- Parts two gas streams in a nitriding retort: up through the load basket inside it, down between it and the retort's wall.
- Heights count from the seats of six ribs that it stands on. These seats span radii 494 to 503.5 mm, with a horn outside each.
- Retort bore: 1100 mm.
- Basket: 932 mm across at its rim, whose top is at 963 mm.
- Gas deflector above: 981 mm across, its rim at 985 mm.
- Two hoops, 40 mm high and 6.35 mm thick, go round its ends outside. The upper one carries fins that lead the basket in.
- The shop's crane lifts it out on three hooks, about 90 kg with hoops and fins.
- Ammonia gas at up to 650 °C, heated and cooled with every batch.
- Yearly need: 25.

This is a partition that carries little more than its own weight, but it is heated with every batch. Each millimetre of wall adds 24 kg of steel (3.0 m² × 1 mm), so I keep it at 3 mm and leave the stiffness to the hoops. It is 316 sheet, cut flat, rolled and welded along one seam, which needs no tool at 25 a year.

The outside is 990 mm. With the hoop that makes 1003 mm, 2 mm inside the ribs' horns all round. It leaves 55 mm to the retort for the returning gas and 26 mm to the basket's rim.

At 975 mm high, it stands 12 mm above the basket and 10 mm below the deflector's rim. That last gap is not a seal: all round it opens about 310 cm² (π × 984 mm × 10 mm), 17% of the return passage, so some of the gas cuts across there and misses the load.

Three 40 mm holes, 120° apart, take the crane's hooks and let it hang level. They lie just under the upper hoop, which stays whole. Together they open 38 cm², about 2% of the return passage.

CAD program (FreeCAD, mm):

```python
"""Guide cylinder."""

import math

import FreeCAD as App
import Part
from FreeCAD import Vector

T3 = 3.04
GUIDE_D = 990
GUIDE_H = 975
GUIDE_BAND_H = 40
STUD_AZ = (30, 150, 270)


def ported_tube(outside, wall, length, port, ports):
    """A tube on z = 0 with side holes at (azimuth, z)."""
    tube = Part.makeCylinder(outside / 2, length).cut(
        Part.makeCylinder(outside / 2 - wall, length)
    )
    drills = []
    for azimuth, z in ports:
        a = math.radians(azimuth)
        direction = Vector(math.cos(a), math.sin(a), 0)
        drills.append(Part.makeCylinder(port / 2, outside, Vector(0, 0, z), direction))
    return tube.cut(drills)


GUIDE_HOOKS = 40, [(azimuth, GUIDE_H - GUIDE_BAND_H - 26) for azimuth in STUD_AZ]

result = ported_tube(GUIDE_D, T3, GUIDE_H, *GUIDE_HOOKS)
Part.show(result)
```
